A camera gimbal uses the same small direct-drive unit at all its pivots, one of them without windings. This is the unit's housing; four go into each aircraft, 240 a year.

Distances are from the nose, along the axis.
- Front bearing: 26 mm outside, from 1 to 6, bonded in place from behind.
- Stator: 50 mm outside, 8 mm long, starting at 12.5. Its windings stand 4 mm ahead of it and are 46.8 mm across.
- A rear plug, 50 mm across, carries the second bearing and ends at 34.5. It has two M3 threads in its side at 31, 120 degrees apart.
- The gap between rotor and stator is 0.6 mm, so all of these must share one axis.
- A plastic drum, up to 60 mm outside, will be bored to suit. The can slides in nose first against a stop.
- Torque peaks at 0.7 N m, and the windings' heat must get out.

The 0.6 mm gap decides the shape. Every bore that matters must be cut in one clamping, so they all open from the rear: 26.04 mm for the bearing, and 50.05 mm for both stator and rear plug. A 1 mm lip at the nose stops the bearing. The small clearances take the bonding compound.

I turn it from 6061 aluminium, which also carries heat away from the stator. The outside is 54 mm, leaving a wall of about 2 mm and 3 mm for the plastic drum around it. The nose is 32 mm across and 5 mm long, and the step behind it is the stop in the drum.

The floor is 2.5 mm thick and ends at 7.5, so the windings clear it by 1 mm. A 48 mm ledge at 12.5 sets the stator's depth. Two 3.4 mm holes at 31 let the same screws hold drum, can and rear plug.

The model, in build123d:

```python
"""Gimbal can."""

import math
from collections import namedtuple
from build123d import *

Turned = namedtuple("Turned", "outside inside grooves axis", defaults=((), (), "Z"))  # corners (d, z[, radius]) with z rising; grooves (d, from, to)
Drill = namedtuple("Drill", "at along d depth tap sink", defaults=(0, None))  # tap: depth of thread, d being its size; sink: counterbore (d, depth)
PITCH = {2.5: 0.45, 3: 0.5, 4: 0.7, 5: 0.8, 6: 1, 8: 1.25, 10: 1, 12: 1.5, 14: 1}  # fine from M10


def polar(r, angle):
    return r * math.cos(math.radians(angle)), r * math.sin(math.radians(angle))


CAN_D = 54
CAN_L = 34.5
CAN_SEAT = 5
CAN_SCREW_Z = 31
STACK_Z = 12.5
CAN_BEARINGS = (1, 27)  # 6803; the outer rings are bonded while a wave washer preloads the pair
CAN_WAYS = [(*polar(1, a), 0) for a in (60, -60)]
GIMBAL_CAN = Turned([(31, 0), (32, 0.5), (32, CAN_SEAT), (53, CAN_SEAT), (CAN_D, 5.5), (CAN_D, CAN_L)],
                    [(23, 0), (23, CAN_BEARINGS[0]), (26.04, CAN_BEARINGS[0]), (26.04, 7), (27, 7.5), (48, 7.5), (48, STACK_Z), (50.05, STACK_Z), (50.05, 34), (51, CAN_L)])
CAN_HOLES = [Drill((x * CAN_D / 2, y * CAN_D / 2, CAN_SCREW_Z), (-x, -y, 0), 3.4, 4) for x, y, _ in CAN_WAYS]
CUT = Mode.SUBTRACT
ON_BED = (Align.CENTER, Align.CENTER, Align.MIN)


def outline(corners, plane=Plane.XY):
    """A sketch from corners (u, v) or (u, v, radius)."""
    corners = [c for c, after in zip(corners, [*corners[1:], corners[0]]) if math.dist(c[:2], after[:2]) > 1e-6]
    if sum(a[0] * b[1] - b[0] * a[1] for a, b in zip(corners, [*corners[1:], corners[0]])) < 0:
        corners.reverse()
    with BuildSketch(plane) as sketch:
        Polygon(*[c[:2] for c in corners], align=None)
        for u, v, radius in (c for c in corners if len(c) > 2 and c[2]):
            fillet(sketch.vertices().sort_by_distance((u, v, 0))[0], radius)
    return sketch.sketch


def rod(at, along, d, length, mode=Mode.ADD):
    with Locations(Plane(at, z_dir=along)):
        Cylinder(d / 2, length, align=ON_BED, mode=mode)


def spin(shape, mode=Mode.ADD):
    """Revolves a turned section, and cuts its grooves."""
    inside = shape.inside or [(0, shape.outside[0][1]), (0, shape.outside[-1][1])]
    axis, plane = (Axis.Z, Plane.XZ) if shape.axis == "Z" else (Axis.X, Plane.YX)
    revolve(outline([(d / 2, *rest) for d, *rest in [*shape.outside, *inside[::-1]]], plane), axis, mode=mode)
    rim = max(c[0] for c in shape.outside) / 2 + 1
    for d, low, high in shape.grooves:
        revolve(outline([(d / 2, low), (rim, low), (rim, high), (d / 2, high)], plane), axis, mode=CUT)


def drill(holes):
    """Plain, counterbored and tapped holes; a thread stands at its major diameter."""
    for hole in holes:
        rod(hole.at, hole.along, hole.d - PITCH[hole.d] if hole.tap else hole.d, hole.depth, CUT)
        if hole.tap:
            rod(hole.at, hole.along, hole.d, hole.tap, CUT)
        if hole.sink:
            rod(hole.at, hole.along, *hole.sink, CUT)


shape = GIMBAL_CAN
holes = CAN_HOLES

with BuildPart() as piece:
    spin(shape)
    drill(holes)

result = piece.part
```
